The video antenna of a racing quadcopter sticks out at the side and gets knocked. Its socket must therefore be held by the frame. Design the upright that does it, standing on the floor parallel to the craft's side.

The socket's axis is horizontal, 20.5 mm above the floor. It has a 6.35 mm thread, 11 mm long, with a flat underneath (5.85 mm across it). An 8 mm hexagon collar bears on the inner face, and a 1.8 mm nut goes on outside. The antenna then needs 4.6 mm of free thread.

M2.5 screws come up through the floor at 10.25 mm to each side of the axis and stand 4 mm above it. Between them a USB plug must pass: 11 mm wide, up to 12 mm above the floor, its centre within 2 mm of the axis. The roof is 30.5 mm up.

The antenna weighs 9 g, centred no more than 60 mm above the floor. The video transmitter hangs on the socket's inner end with no other support, and weighs 16.5 g with the socket. Landings reach 10 g. Yearly need: 1,000.

The thread budget sets the thickness: 11 - 1.8 - 4.6 leaves 4.6 mm at most. I take 4 mm plate, which gives the antenna 5.2 mm of thread. That also leaves 0.75 mm each side of an M2.5 thread tapped into the edge, so thinner plate would be poor.

The landing load is small: antenna, transmitter and socket are 25.5 g, which makes about 2.5 N at 10 g. Knocks are worse, so I use aluminium 6061, routed, tapped in the feet and anodised, since plastic threads this near an edge would strip.

The socket's hole is D-shaped, 6.5 mm with a flat at 6 mm, so the socket can't turn when the antenna is screwed on. An arch 16 mm wide and 14 mm high passes the USB plug even when it sits 2 mm off centre. It leaves feet 4.5 mm wide and 3.75 mm of metal under the hole. Above the arch the sides taper in to the top at 26.5 mm, 4 mm short of the roof.

CAD program (build123d, mm):

```python
"""Antenna bracket."""

from math import radians, sin, tan
from build123d import *

LEG_H = 37  # height of the floor's top in the craft's coordinates
INSIDE_R = 1.1  # inside corners, for a 2 mm cutter
LEAD_IN = 0.2  # chamfer at the mouth of a tapped hole
ANTENNA_AT = (-47.5, -4, 57.5)  # the antenna's elbow in the same coordinates; only its height is used here, which is that of the socket's axis
SMA_HOLE = (6.5, 6)  # the standard's D-shaped hole
MOUNT_T = 4
MOUNT_ARCH, MOUNT_FOOT, MOUNT_TAP = (16, 14), 4.5, 4.8  # the arch passes the flight controller's USB plug


def rounded(corners, radius=0):
    """A face through corners (x, y) or (x, y, radius)."""
    points = [Vector(c[0], c[1]) for c in corners]
    runs = []
    for k, corner in enumerate(corners):
        here, r = points[k], corner[2] if len(corner) > 2 else radius
        back, on = (points[k - 1] - here).normalized(), (points[(k + 1) % len(points)] - here).normalized()
        half = radians(back.get_angle(on)) / 2
        runs.append((here + back * (r / tan(half)), here + (back + on).normalized() * (r / sin(half) - r), here + on * (r / tan(half))) if r else (here, None, here))
    edges = []
    for (start, middle, end), following in zip(runs, runs[1:] + runs[:1]):
        if middle is not None:
            edges.append(Edge.make_three_point_arc(start, middle, end))
        if (following[0] - end).length > 1e-6:
            edges.append(Edge.make_line(end, following[0]))
    face = Face(Wire(edges))
    return face if face.normal_at().Z > 0 else -face


def turned(*profile):
    """Revolves corners (r, z) about z."""
    with BuildPart() as body:
        with BuildSketch(Plane.XZ):
            add(rounded(profile))
        revolve(axis=Axis.Z)
    return body.part


def both(x, *rest):
    return [(x, *rest), (-x, *rest)] if x else [(x, *rest)]


MOUNT_FEET = both((MOUNT_ARCH[0] + MOUNT_FOOT) / 2)


def tapped_hole(d, depth):
    """Down the z axis of each place, with its lead-in."""
    return turned((0, 0), (d / 2 + LEAD_IN, 0), (d / 2, -LEAD_IN), (d / 2, -depth), (0, -depth))


def mount_outline():
    """x from the antenna's axis, y up from the floor."""
    (arch, rise), axis = MOUNT_ARCH, ANTENNA_AT[2] - LEG_H
    side = [(arch / 2, rise, 2), (arch / 2, 0, 0), (arch / 2 + MOUNT_FOOT, 0, 0), (arch / 2 + MOUNT_FOOT, rise + 2, 4), (4.5, axis + 6, 4)]
    with BuildSketch() as hole:
        Circle(SMA_HOLE[0] / 2)
        split(bisect_by=Plane.XZ.offset(SMA_HOLE[1] - SMA_HOLE[0] / 2), keep=Keep.BOTTOM)
        fillet(hole.vertices().group_by(Axis.Y)[0], INSIDE_R)
    with BuildSketch() as outline:
        add(rounded(side + [(-u, v, r) for u, v, r in side[::-1]]))
        with Locations((0, axis)):
            add(hole.sketch, mode=Mode.SUBTRACT)
    return outline.sketch


with BuildPart() as bracket:
    extrude(mount_outline(), MOUNT_T)
    with Locations(*[Location((x, 0, MOUNT_T / 2), (90, 0, 0)) for x, in MOUNT_FEET]):
        add(tapped_hole(2.5, MOUNT_TAP), mode=Mode.SUBTRACT)

result = bracket.part
```
